- Hinge pin between two links of a light robot track.
- It passes three knuckles in line, 5.5, 5.4 and 5.5 mm wide with 0.3 mm gaps, 17 mm in all. Holes 1.9 mm, with mouths opening to 2.4 mm.
- The middle knuckle belongs to the next link and swings 45 degrees on the pin each time it meets a wheel.
- It must not creep out sideways. On the inner side there are 3 mm between the link and the robot's body.
- Greatest track pull 7 N; speed under 0.2 m/s; dry, indoors.
- 1,360 a year, fitted by hand. A broken track should be mendable in the classroom.

Seven newtons in double shear over a 1.75 mm pin is 7 / (2 x 2.4 mm²) = 1.5 MPa, so plastic is enough. Printing filament comes in exactly that diameter, round and smooth, and leaves 0.15 mm of play in the holes. Steel wire would need bending or clips at 1,360 places.

I cut PLA filament aslant, which gives each piece a point to find the three holes. Once it is through, a hot iron melts each end into a head 2.9 mm across and 0.6 mm high. That covers the 2.4 mm mouth all round and keeps well inside the 3 mm beside the body. Each head uses up about 1.5 mm of filament. To open a track, a head is cut off and a new pin goes in.

CAD program (FreeCAD, mm):

```python
"""Track pin."""

import FreeCAD as App
import Part
from FreeCAD import Vector

LINK_W = 17
LINK_T = 4
PIN_D, PIN_HEAD_D, PIN_HEAD_H = 1.75, 2.9, 0.6  # 1.75 printing filament, its ends melted to heads

X = Vector(1, 0, 0)

length = LINK_W + 2 * PIN_HEAD_H
pin = Part.makeCylinder(PIN_HEAD_D / 2, length, Vector(-length / 2, 0, 0), X)
pin = pin.makeFillet(PIN_HEAD_H - 0.1, [e for e in pin.Edges if isinstance(e.Curve, Part.Circle)])
pin = pin.cut(Part.makeBox(LINK_W, LINK_T, LINK_T, Vector(-LINK_W / 2, -LINK_T / 2, -LINK_T / 2)))
pin = pin.fuse(Part.makeCylinder(PIN_D / 2, LINK_W, Vector(-LINK_W / 2, 0, 0), X))

result = pin.removeSplitter()
Part.show(result)
```
